Joins a robot's waist gear to the turret above and strikes the waist's end stop. Datum: the gear's output face, z up; angles round its axis.

- Gear: 110 mm outside, sixteen M5 on a 100 mm circle from 11.25°, 5 mm pin at 90°. Fixed screw heads on a 132 mm circle reach z = −7.
- A 35 mm shaft spins through the middle to z = 5; seal 35 × 45 × 4 mm, fitted from above.
- Cable tube flange on top: three M3 on a 55 mm circle, at 60°, 180° and 300°.
- Turret foot at z = 8: 170 mm across, 120 mm recess 6 mm deep, six M6 on a 152 mm circle at ±20°, ±65° and ±110°, 8 mm pin at 180°.
- 4 mm zeroing pin at radius 66 mm, 90°.
- Stop post: 20 mm, upright, radius 136 mm, at 0°, z −10 to 11. Contact at ±171° of turn, up to 16 kN.
- Peak torque 433 N m. 200 a year.

One flat part has to centre two neighbours and take a 16 kN blow, so I mill it from 6061-T6 plate. The first set-up cuts the gear's pilot and the through bore, and the second is zeroed on that bore.

The disc is 170 mm across and 12 mm thick. Its underside reaches 4 mm down round the gear and stays 3 mm above the fixed screw heads, which leaves an 8 mm web under the sixteen screws. On top, a ring 3 mm high centres the turret. It is hollow to 112 mm, so the M5 heads fit inside. The seal is pressed into a 45 mm bore against a 1 mm shoulder.

A nose reaches out to 147 mm, past the post. It is 22.5 mm wide, so that either side meets the post at 171°. Its flanks widen inward by 25°. Where it is 35 mm wide the blow gives 16 kN × 20 mm / (12 × 35² / 6), about 130 MPa, or about half of yield.

CAD program (CadQuery, mm):

```python
"""Turntable. z = 0 lies 42 mm below the gear's output face, which is at z = 42 here; z points up."""

import math
import cadquery as cq

LEAD_IN = 0.5
WIDE_PLAY = 0.12
PITCH = {3: 0.5}
CLEAR = {5: 5.5}


class BIG:  # size 32: J1, J2, J3
    ring_pcd, screw, top, spline, out_pcd = 132, 5, 42, 110, 100
    dowel = (5, 12)
    out_seal = (35, 45, 4)
    sleeve_pcd, web_top = 55, 50


OUT_SCREWS = 16
DOWEL_AT = 90


class SEAL_STEP:  # the shoulder that an output seal is pressed against
    wide, thick = 2, 1


BLIND = 4.8  # thread of an M3 in a web that has grease behind it


class TURNTABLE:
    d, under, spigot, spigot_high, pcd = 170, 38, 120, 3, 152
    angles = (20, 65, 110, -20, -65, -110)
    dowel = (8, 20)
    nose, neck, flank = 147, 128, 25


RANGES = {"waist": (-170, 170)}
OVERRUN = 1


class WAIST_STOP:
    at, pin = 136, 20


ZERO_HOLE, ZERO_HOLES_AT = 4, {"waist": 90}  # the zeroing pin's hole, and its angle at each joint; the zero pose is arm upright, forearm level, wrist straight


def polar(d, angles):
    return [(d / 2 * math.cos(math.radians(a)), d / 2 * math.sin(math.radians(a))) for a in angles]


def circle_of(d, count, phase=0):
    return polar(d, [phase + 360 * k / count for k in range(count)])


def output_screws(g):
    return circle_of(g.out_pcd, OUT_SCREWS, 180 / OUT_SCREWS)


def sleeve_screws(g):
    return circle_of(g.sleeve_pcd, 3, 60)


def seal_step(g):
    return g.out_seal[1] - 2 * SEAL_STEP.wide


def turntable_plan(thick):
    """A disc with a nose, either side of which meets the stop bolt squarely and reaches past it."""
    t = TURNTABLE
    tip = WAIST_STOP.at * math.sin(math.radians(RANGES["waist"][1] + OVERRUN)) - WAIST_STOP.pin / 2
    half = tip + t.neck * math.tan(math.radians(t.flank))
    base = cq.Workplane("XY", origin=(0, 0, t.under))
    nose = (
        base.polyline([(-t.nose, tip), (-t.nose, -tip), (-t.neck, -tip), (0, -half), (0, half), (-t.neck, tip)])
        .close()
        .extrude(thick)
    )
    return (
        base.circle(t.d / 2)
        .extrude(thick)
        .union(nose)
        .edges("|Z")
        .edges(cq.selectors.BoxSelector((-t.neck - 1, -t.d / 2, 0), (-t.d / 4, t.d / 2, 100)))
        .fillet(20)
        .edges("|Z")
        .edges("<X")
        .fillet(3)
    )


TURRET_DOWEL, WAIST_ZERO = polar(TURNTABLE.pcd, [180]), polar(BIG.ring_pcd, [ZERO_HOLES_AT["waist"]])

t, g = TURNTABLE, BIG
top = cq.Workplane("XY", origin=(0, 0, g.web_top))
spigot = top.circle((t.spigot - WIDE_PLAY) / 2).circle((t.spigot - 8) / 2).extrude(t.spigot_high)

# spline seat below, seal seat above, and the seal's shoulder between them
spline_r, step_r, seal_r = g.spline / 2, seal_step(g) / 2, g.out_seal[1] / 2
bore = (
    cq.Workplane("XZ")
    .polyline([
        (0, t.under),
        (spline_r + LEAD_IN, t.under),
        (spline_r, t.under + LEAD_IN),
        (spline_r, g.top),
        (step_r, g.top),
        (step_r, g.top + SEAL_STEP.thick),
        (seal_r, g.top + SEAL_STEP.thick),
        (seal_r, g.web_top - LEAD_IN),
        (seal_r + LEAD_IN, g.web_top),
        (0, g.web_top),
    ])
    .close()
    .revolve(360, (0, 0, 0), (0, 1, 0))
)

part = (
    turntable_plan(g.web_top - t.under)
    .union(spigot)
    .cut(bore)
    .copyWorkplane(top)
    .pushPoints(output_screws(g)).hole(CLEAR[g.screw])
    .pushPoints(polar(g.out_pcd, [DOWEL_AT])).hole(g.dowel[0])
    .pushPoints(TURRET_DOWEL).hole(t.dowel[0])
    .pushPoints(WAIST_ZERO).hole(ZERO_HOLE)
    .pushPoints(polar(t.pcd, t.angles)).hole(6)
)

# blind M3 threads for the sleeve
drill_r, floor = (3 - PITCH[3]) / 2, -BLIND - 3 * PITCH[3]
tap = (
    cq.Workplane("XZ")
    .polyline([
        (0, 0),
        (3 / 2, 0),
        (3 / 2, -BLIND),
        (drill_r, -BLIND),
        (drill_r, floor),
        (0, floor - drill_r * math.tan(math.radians(20))),
    ])
    .close()
    .revolve(360, (0, 0, 0), (0, 1, 0))
)
for x, y in sleeve_screws(g):
    part = part.cut(tap.translate((x, y, g.web_top)))

result = part
```
